Please design the gear at the foot of the tube that carries a toy helicopter's lower rotor. Zero is the tube's lower end; up is positive; mm.

Tube: brass, 2.0 outside, 0.3 wall, with a slot across its foot 1.0 wide and 1.3 deep. A 1.2 shaft turns the other way inside it and passes on downward. An 18-tooth acetal idler drives this gear 2:1: module 0.3, 20°, centre distance 8.06, teeth from -1.05 to +1.85. A small gear tops out at +0.15, 5.1 from the axis; its spacer, 2.1 across at 6.83 from the axis, carries on upward.

Thrust faces: an acetal hub, 3.6 across, at -0.65, and a brass flange, 3.8 across, at +2.05. Total end float 0.25.

Torque 3.7 mN·m at full thrust, 18.5 mN·m for 0.3 s in a jam. The rotor's lift pulls the tube up with 0.2 N. The gear goes on from below. 500,000 a year.

Its gear mate and the hub beneath are acetal, so nylon is the better partner. The 2:1 ratio gives 36 teeth. Their tips reach 5.70 mm, only 0.08 mm from the spacer, so this diameter must be held closely.

The piece is 2.45 mm high overall, which leaves the 0.25 mm of float. The teeth take the top 1.2 mm, above the small gear, and a 3.6 mm hub reaches down to the thrust face.

The tube enters a 1.95 mm seat, 1.85 mm deep, and bottoms on a 0.6 mm floor; a 1.4 mm hole lets the shaft through.

The press fit holds the tube against the small lift. For the torque, two keys 0.9 mm wide stand in its slot. They bear on 0.7 × 0.33 mm each, at a lever of 0.70 mm. Ignoring the press fit, that is 11 MPa at full thrust and about 57 MPa in a jam: the gear's weak point, tolerable only because a jam is short.

The part in build123d (millimetres):

```python
"""Upper gear. It is fitted hub down. The tube bottoms on the floor of its seat, and its slot takes the two keys.

It is drawn hub up, from its toothed face at zero; fitted, that face lies 1.85 above the tube's lower end.
The constants in _Z are heights in the helicopter, where the tube's lower end is at 37.25.
"""

import math
from build123d import *

PRESS = 0.05
FLOAT = 0.1  # the keys' play in the slot; half of it is the gap under the hub
LEAD_IN, SMALL_LEAD_IN = 0.3, 0.15  # chamfers; the small one where the wall is thin or the seat is short
MODULE, PRESSURE_ANGLE, THINNING, SHIFT = 0.3, 20, 0.03, 0.4
MAIN_TEETH = 36
FACE, GEAR_HUB_D, GEAR_WINDOW_D, GEAR_WINDOWS = 1.2, 3.6, 1.8, 6
LOWER_GEAR_Z = 34.3
UPPER_GEAR_Z = 37.9
GEAR_HUB_L, GEAR_FLOOR = 2.3, 0.6
TUBE_D = 2
TUBE_WALL = 0.3
SLOT_W = 1
KEY_H = 0.7


def sin(degrees):
    return math.sin(math.radians(degrees))


def cos(degrees):
    return math.cos(math.radians(degrees))


def tan(degrees):
    return math.tan(math.radians(degrees))


def polar(r, degrees):
    return Vector(r * cos(degrees), r * sin(degrees))


THRUST_Z = LOWER_GEAR_Z + GEAR_HUB_L + FLOAT / 2  # the upper gear's hub runs on the lower gear's
TUBE_Z = THRUST_Z + GEAR_FLOOR
TUBE_SEAT = UPPER_GEAR_Z + FACE - TUBE_Z
BOTTOM = (Align.CENTER, Align.CENTER, Align.MIN)
TOP = (Align.CENTER, Align.CENTER, Align.MAX)
UP = [0, 0, 1]


def rod(start, end, d, d_end=None):
    """A round rod, or a cone if its end has another diameter."""
    start, way = Vector(start), Vector(end) - Vector(start)
    plane = Plane(start, z_dir=way)
    return Solid.make_cone(d / 2, d_end / 2, way.length, plane) if d_end and d_end != d else Solid.make_cylinder(d / 2, way.length, plane)


def funnel(mouth, way, d, size=LEAD_IN):
    """The lead-in at the mouth of a hole of diameter d that runs along way."""
    return rod(mouth, Vector(mouth) + Vector(way) * size, d + 2 * size, d)


def gear_face(teeth):
    """Involute teeth, the first along +x. Small pinions are shifted out and their tips shortened."""
    shift = SHIFT * (teeth < 12)
    pitch = MODULE * teeth / 2
    base, root, tip = pitch * cos(PRESSURE_ANGLE), pitch + MODULE * (shift - 1.25), pitch + MODULE * (shift + (0.85 if shift else 1))
    involute = lambda r: math.degrees(math.tan(math.acos(base / r)) - math.acos(base / r))
    thickness = MODULE * (math.pi / 2 + 2 * shift * tan(PRESSURE_ANGLE)) - THINNING
    half = lambda r: math.degrees(thickness / (2 * pitch)) + involute(pitch) - involute(max(r, base))
    start = max(base, root + 0.05)
    radii, edges = (start, (start + tip) / 2, tip), []
    for k in range(teeth):
        at, step = 360 * k / teeth, 360 / teeth
        rising, falling = [polar(r, at - half(r)) for r in radii], [polar(r, at + half(r)) for r in radii[::-1]]
        gap = [polar(root, at + half(start)), polar(root, at + step - half(start)), polar(start, at + step - half(start))]
        edges += [Edge.make_three_point_arc(*rising), Edge.make_line(rising[-1], falling[0]), Edge.make_three_point_arc(*falling),
                  *(Edge.make_line(a, b) for a, b in zip([falling[-1], *gap], gap))]
    return Face(Wire(edges))


def main_gear(hub_l):
    with BuildPart() as gear:
        extrude(gear_face(MAIN_TEETH), FACE)
        with PolarLocations((GEAR_HUB_D / 2 + MODULE * (MAIN_TEETH / 2 - 1.25)) / 2 - 0.2, GEAR_WINDOWS):
            Hole(GEAR_WINDOW_D / 2)
        Cylinder(GEAR_HUB_D / 2, hub_l, align=BOTTOM)
    return gear.part


bore = TUBE_D - PRESS
with BuildPart() as gear:
    add(main_gear(TUBE_SEAT + GEAR_FLOOR))
    Cylinder(bore / 2, TUBE_SEAT, align=BOTTOM, mode=Mode.SUBTRACT)
    with Locations((0, 0, TUBE_SEAT)):
        Box(TUBE_D + 0.4, SLOT_W - FLOAT, KEY_H, align=TOP)
    Hole(TUBE_D / 2 - TUBE_WALL)
    add(funnel((0, 0, 0), UP, bore, SMALL_LEAD_IN), mode=Mode.SUBTRACT)

result = gear.part
```
